A servo motor, 0.54 kg and 40 mm square, hangs under a frame rail, bolted by its front flange. Its rear needs steadying; there its corners are cut back, which leaves a flat 23.4 mm wide in the middle of each side. Your piece holds the side toward the robot's middle; another piece holds the far side, from the motor's centre plane on.

Take the motor's axis as datum, in the plane of the rail's rear face, 58 mm behind the flange. The rail's lower edge is 20.5 mm above the axis, and its slot for an M3 sliding nut is at 30.5 mm. The screw must be 15 mm toward the middle, where a driver can reach it. Behind the face you have 13 mm before the encoder lead's outlet under the motor.

Both leads are fixed to the motor, so nothing can be threaded over its end. It also shifts 1 mm either way when the belt is tensioned. Allow 30 N sideways. Forty pieces a year.

Because the leads block the rear, this piece is a C that goes on from the side. It reaches under the motor to 0.3 mm short of the centre plane, which leaves a seam to the other holder.

It is 11 mm deep, so it stays 2 mm clear of the encoder outlet. The side wall is 3 mm and bears flat on the motor. Above and below there is 0.2 mm of play, so the strap steadies the motor without forcing it off its flange.

A 3 mm tab rises to 38 mm and takes one M3 screw. The sliding nut lets the strap follow the motor when the belt is set, so a plain round hole will do. The tab is 15.5 mm wide, and 30 N at the axis bends it at the screw's hole with 30 × 30.5/119 = 8 MPa. The side wall is weaker: 3 mm thick and 11 mm deep, it bends where the upper corner begins, 17 mm above the axis, with 30 × 17/16.5 = 31 MPa. The plate yields at about 240 MPa, so both hold.

It is milled from 6061-T6 plate, with 3.2 mm inside corners for the cutter.

The part in CadQuery (millimetres):

```python
"""Inner motor strap."""

import cadquery as cq

CLEAR_M3 = 3.4
RAIL = 20
MOTOR_DROP = 40.5
MOTOR = 40
STRAP_W, STRAP_H, STRAP_L, STRAP_PLAY, STRAP_CORNER = 46, 45, 11, 0.4, 3.2
STRAP_GAP, STRAP_TAB_T, STRAP_TOP, STRAP_PITCH = 15, 3, 38, 30
STRAP_SEAM = 0.6  # between the strap's two halves, under the motor
STRAP_HOLE_Y = MOTOR_DROP - RAIL / 2
ON_BASE = (True, True, False)

motor = (
    cq.Workplane("XY")
    .box(MOTOR, MOTOR + STRAP_PLAY, STRAP_L, centered=ON_BASE)
    .edges("|Z")
    .fillet(STRAP_CORNER)
)
gap = cq.Workplane("XY").box(STRAP_GAP, STRAP_TOP, STRAP_L, centered=(True, False, False))

strap = (
    cq.Workplane("XY")
    .box(STRAP_W, STRAP_H, STRAP_L, centered=ON_BASE)
    .union(cq.Workplane("XY").box(STRAP_W, STRAP_TOP, STRAP_TAB_T, centered=(True, False, False)))
    .cut(motor)
    .cut(gap)
    .copyWorkplane(cq.Workplane("YZ", origin=(STRAP_SEAM / 2, 0, 0)))
    .split(keepTop=True)
    .copyWorkplane(cq.Workplane("XY", origin=(0, 0, STRAP_TAB_T)))
    .pushPoints([(STRAP_PITCH / 2, STRAP_HOLE_Y)])
    .hole(CLEAR_M3)
)

result = strap
```
